- Keeps water out of a small LED lamp in the nose of a drone's motor unit. The unit is hosed down daily.
- Datum: the rotor's axis at x = y = 0, nose toward −y.
- Below it lies the lens's rim: 29 mm wide, from y = −24.2 forward to a nose arc of radius 42 about the datum. Its wall is 2 mm thick, with rounded outer edges. Round each screw a boss, 5.2 mm wide, runs out to the side wall and ends level with the rim.
- Above it is a flat face.
- Two steel sleeves, 3 mm across, pass through at (±11, −34.5) and hold the gap at 1.0 mm. Water can follow the screws inside them.
- A lamp board inside the seal takes x = ±8.2, y = −38.4 to −26.7.
- The gasket is laid in by hand before the lens goes on and must not slip.
- Yearly need: 5,000.

With the gap held at 1.0 mm by metal, thickness alone sets the squeeze: 1.25 mm gives a fifth. The band is 1.7 mm wide and stays 0.3 to 0.5 mm inside the rim's outline.

The screws are a leak path, so the seal has to pass on their inner side. The band widens round each 3 mm hole and leaves 1 mm of rubber between the sleeve and the lamp's room. That clears the board by 0.3 mm before the lens is screwed down. Squeezed to 1.0 mm, the rubber swells about 0.2 mm toward the board and leaves 0.1 mm; a touch would harm neither.

Two lips, 1 mm thick and 3.6 mm long, reach 2 mm down inside the lens's side walls and hold the gasket sideways during assembly. Forward it could still slide 0.9 mm, until they meet the lens's bosses, so the sleeves and their screws are put through lens and gasket before the lens goes on. The lips rule out cutting it from sheet, so it is compression moulded in silicone, parted at the lower face. Silicone stays elastic through heat from the lamp and cold mornings.

The model, in CadQuery:

```python
"""Lens gasket. It runs round the screws' sleeves, which so lie outside the sealed room."""

from math import copysign
import cadquery as cq

NOSE_R = 42
SMALL_BOSS_D = 4.8
LENS_W = 29
LENS_REAR = -24.2
LENS_WALL = 2
LENS_SCREW_X = 11
LENS_SCREW_Y = -34.5
LENS_GASKET_T = 1.25
LIMITER_D = 3
LAMP_SCREW_Y = -30.4
LENS_SCREWS = [(side * LENS_SCREW_X, LENS_SCREW_Y) for side in (-1, 1)]


def lamp_plate(half_width, rear, nose_r, corner):
    return (
        cq.Workplane("XY", origin=(0, rear - 15, 0))
        .rect(2 * half_width, 30)
        .extrude(LENS_GASKET_T)
        .intersect(cq.Workplane("XY").circle(nose_r).extrude(LENS_GASKET_T))
        .edges("|Z")
        .fillet(corner)
    )


def lens_bosses(width):
    """Round each lens screw, and on out to the side."""
    return (
        cq.Workplane("XY")
        .pushPoints([(x + copysign(2, x), y) for x, y in LENS_SCREWS])
        .slot2D(4 + width, width)
        .extrude(LENS_GASKET_T)
    )


room = lamp_plate(LENS_W / 2 - LENS_WALL - 0.2, LENS_REAR - LENS_WALL, NOSE_R - LENS_WALL, 1.2).cut(
    lens_bosses(SMALL_BOSS_D + 0.2)
)
screw_holes = cq.Workplane("XY").pushPoints(LENS_SCREWS).circle(LIMITER_D / 2).extrude(LENS_GASKET_T)

# lips that locate it in the lens
lips = (
    cq.Workplane("XY", origin=(0, 0, LENS_GASKET_T))
    .pushPoints([(side * (LENS_W / 2 - LENS_WALL - 0.5), LAMP_SCREW_Y + 1.2) for side in (-1, 1)])
    .rect(1, 3.6)
    .extrude(-(LENS_GASKET_T + 2))
)

gasket = (
    lamp_plate(LENS_W / 2 - 0.5, LENS_REAR - 0.3, NOSE_R - 0.3, 1.2)
    .cut(room)
    .cut(screw_holes)
    .union(lips)
)

result = gasket
```
